Along each side of a robot cart a plastic fender and a light strip need something to sit on. The chassis offers a vertical steel wall 524 mm long. Measured outward from its face, the light strip (14 mm wide, as long as the wall, self-adhesive) lies from 2 to 16 mm, and the fender's 3 mm top wall is held by three M4 screws from above, 26 mm out, at the middle and 240 mm either side. The fender's top reaches 45 mm out, its rounded outer edge leaves 35 mm of room, and nobody can hold a nut underneath once the cart is built. Somebody may lean on the fender with 200 N. Make 1,000 a year.

Light strip and fender both want one level face, so the part is a flat strip, 34 x 524 mm, welded by its long edge to the wall. It is laser-cut from 3.04 mm mild steel, which welds to the chassis and shares its paint.

The 34 mm width leaves 8 mm of metal outside the screw line and stays inside the 35 mm of room. Three 5.4 mm holes take M4 clinch nuts pressed in from below, so the screws go in from above with one tool.

If the 200 N bears on the fender's outer edge and only 100 mm of the strip's length carries it, the bending at the wall is 200 × 45 = 9.0 N m on 154 mm³, about 58 MPa, a quarter of the steel's yield strength. That needs no bent flange or gusset. The corners have a 2 mm radius.

The model, in CadQuery:

```python
"""Fender ledge."""

import cadquery as cq

T_HEAVY = 3.04
CLINCH = {3: 4.2, 4: 5.4, 5: 6.4, 6: 8.7}
SIDE_SCREW_X, SIDE_SCREWS = 248, (-240, 0, 240)
WALL_X = 222
WALL_Y = 262
LEDGE_W = 34

result = (
    cq.Workplane("XY")
    .center(LEDGE_W / 2, 0)
    .rect(LEDGE_W, 2 * WALL_Y)
    .extrude(-T_HEAVY)
    .edges("|Z")
    .fillet(2)
    .cut(
        cq.Workplane("XY")
        .pushPoints([(SIDE_SCREW_X - WALL_X, y) for y in SIDE_SCREWS])
        .circle(CLINCH[4] / 2)
        .extrude(-T_HEAVY)
    )
)
```
